A two-phase stepper motor has two rotor cores with an axially magnetised ring, 32 mm across, between them. We need the sheet for these cores. Each core is 13 mm long, and the motor must step 1.8 degrees.

Measured from the axis, the core sits on a knurled shaft seat of 10.55 mm diameter. It turns inside a stator with a 35 mm bore and must leave 0.1 mm of air all round. The stator's teeth are about 0.9 mm wide at the bore, with gaps of 1.2 mm.

The holding torque is 1.1 N m, shared by both cores, and speed reaches 1,000 rpm. The sheets of a core must stay together and in line while it is pressed on the shaft. Demand is one million sheets a year.

Two phases make four steps per tooth pitch, so 1.8° steps need 360 / 7.2 = 50 teeth.

The finished diameter is 34.8 mm, which leaves the 0.1 mm of air in a 35 mm bore. Sheets pressed on a knurled seat don't run true enough for that as stamped, so they are stamped at 34.9 mm, and the assembled rotor is ground on its journals to the 34.8 mm drawn here. At that diameter the tooth pitch is 2.19 mm. Gaps of 1.3 mm leave teeth of 0.9 mm, as wide as the stator's, so that they line up sharply. The gaps are 1.1 mm deep, eleven times the air gap, which makes the flux prefer the teeth. They narrow to 0.7 mm at the floor, which gives each tooth a wider root.

Stamping from 0.5 mm M400-50A suits a million sheets a year and keeps eddy currents down as the teeth pass the poles. Twenty-six sheets make one core: 25 of these, and an end sheet with plain holes in place of the pegs. Pegs on the last sheet would stand 0.25 mm out of the core, and keep the magnet off the front one.

The 10.5 mm bore is 0.05 mm smaller than the shaft's seat and holds by the press fit. Four half-sheared pegs, 2 mm across on an 11 mm radius, lock each sheet to the next with the teeth in line.

CAD program (build123d, mm):

```python
"""Rotor lamination."""

from math import cos, dist, radians, sin
from build123d import *

SHEET = 0.5
BORE = 35
AIR_GAP = 0.1
BLANK_D = BORE - AIR_GAP
GAP_FLOOR_W = 0.7
ROTOR_D = BORE - 2 * AIR_GAP
ROTOR_TEETH = 50
ROTOR_GAP_W, ROTOR_GAP_H = 1.3, 1.1
CORE_BORE = 10.5
PEG_D = 2
PEG_TIGHT = 0.02
PEG_H = 0.25
ROTOR_PEG_AT = (0, 11)
UP = (Align.CENTER, Align.CENTER, Align.MIN)


def turned(points, angle):
    """Points (x, y) or (x, y, corner radius), turned about the axis."""
    c, s = cos(radians(angle)), sin(radians(angle))
    return [(x * c - y * s, x * s + y * c, *rest) for x, y, *rest in points]


def all_round(points, count):
    return [p for k in range(count) for p in turned(points, k * 360 / count)]


def mirrored(points):
    return [(-x, y, *rest) for x, y, *rest in reversed(points)]


def outline(points, plane=Plane.XY):
    """A face through points (x, y) or (x, y, corner radius)."""
    if sum(a[0] * b[1] - b[0] * a[1] for a, b in zip(points, points[1:] + points[:1])) < 0:
        points = points[::-1]
    with BuildSketch() as sketch:
        Polygon(*[p[:2] for p in points], align=None)
        for radius in sorted({p[2] for p in points if p[2:]}):
            corners = [p[:2] for p in points if p[2:] == (radius,)]
            fillet([v for v in sketch.vertices() if any(dist((v.X, v.Y), c) < 1e-6 for c in corners)], radius)
    return plane * sketch.sketch


def rotor_gap():
    half = [(ROTOR_GAP_W / 2, BLANK_D / 2 + 0.01), (ROTOR_GAP_W / 2, ROTOR_D / 2 - 0.3), (GAP_FLOOR_W / 2, ROTOR_D / 2 - ROTOR_GAP_H, 0.25)]
    return half + mirrored(half)


def rotor_face():
    with BuildSketch() as sheet:
        Circle(ROTOR_D / 2)
        Circle(CORE_BORE / 2, mode=Mode.SUBTRACT)
        with PolarLocations(0, ROTOR_TEETH):
            add(outline(rotor_gap()), mode=Mode.SUBTRACT)
    return sheet.sketch


face = rotor_face()
peg_at = ROTOR_PEG_AT
pierced = False

with BuildPart() as sheet:
    extrude(face, SHEET)
    with Locations(*all_round([peg_at], 4)):
        if not pierced:
            Cylinder((PEG_D + PEG_TIGHT) / 2, SHEET + PEG_H, align=UP)
        Cylinder(PEG_D / 2, SHEET if pierced else PEG_H, align=UP, mode=Mode.SUBTRACT)

result = sheet.part
```
